This piece gives a small floor robot its grip on tile, wood and laminate. It goes round a plastic wheel rim 26.5 mm across and 14 mm wide, which has a ridge 0.6 mm high round its middle, and it must stay on without glue. The wheel's axis runs 16.5 mm above the floor and the ceiling of its well is 17.5 mm above the axis; each wheel carries up to 5 N and pulls with up to 3.5 N when the drive stalls. The yearly need is 400,000.

The height of the axis fixes the outside at 33 mm as moulded. Stretched over the rim, the ring grows to about 33.5 mm, which lifts the axis by about 0.25 mm and leaves about 0.75 mm under the ceiling, still enough for the wheel to turn freely. The piece needs grip and stretch, so it is moulded in TPE, which runs on the same kind of press as other thermoplastics.

The bore is 25.9 mm, 0.6 mm less than the rim, so the ring sits stretched by about 2%. A groove in its middle takes the rim's ridge and stops it from creeping sideways. The material is soft enough for this groove to strip off the core.

The tread has two rows of 26 lugs, 0.9 mm high. Each half of the mould forms one row. The rows are staggered by a third of a pitch, so their gaps coincide over only about a sixth of a pitch and the wheel runs more evenly than with the lugs in line. Under the lugs at least 2 mm of material remain over the ridge.

The model, in CadQuery:

```python
"""Tyre."""

import math
import cadquery as cq

WHEEL_D = 33
WHEEL_W = 14
LUGS, LUG_H = 26, 0.9
HUB_D, HUB_RIDGE, TYRE_STRETCH = 26.5, 0.6, 0.3


def polar(radius, angle):
    return radius * math.cos(math.radians(angle)), radius * math.sin(math.radians(angle))


def turned(profile):
    """Revolves a profile of (radius, z) about the upright axis."""
    return cq.Workplane("XZ").polyline(profile).close().revolve(360, (0, 0, 0), (0, 1, 0))


def hub_profile(radius):
    half = [(radius + HUB_RIDGE, 0.5), (radius, 1.3), (radius - 0.1, WHEEL_W / 2)]
    return [(r, -z) for r, z in half[::-1]] + half


def tread(d, count, depth, wide, share, turn=0):
    """One half of a ribbed tread, from the wheel's middle to z = wide; share is the part of a pitch that a rib's crest takes."""
    pitch = 360 / count
    steps = ((-share / 2 - 0.12, depth), (-share / 2, 0), (share / 2, 0), (share / 2 + 0.12, depth))
    middle, side = [
        [polar(d / 2 - drop - sunk, turn + (k + part) * pitch) for k in range(count) for part, sunk in steps]
        for drop in (0, 0.3)
    ]
    return (
        cq.Workplane("XY")
        .polyline(middle).close()
        .workplane(offset=wide)
        .polyline(side).close()
        .loft(ruled=True)
    )


tyre = (
    tread(WHEEL_D, LUGS, LUG_H, WHEEL_W / 2, 0.5)
    .union(tread(WHEEL_D, LUGS, LUG_H, -WHEEL_W / 2, 0.5, 120 / LUGS))
    .cut(turned([(0, -WHEEL_W / 2), *hub_profile(HUB_D / 2 - TYRE_STRETCH), (0, WHEEL_W / 2)]))
)

result = tyre
```
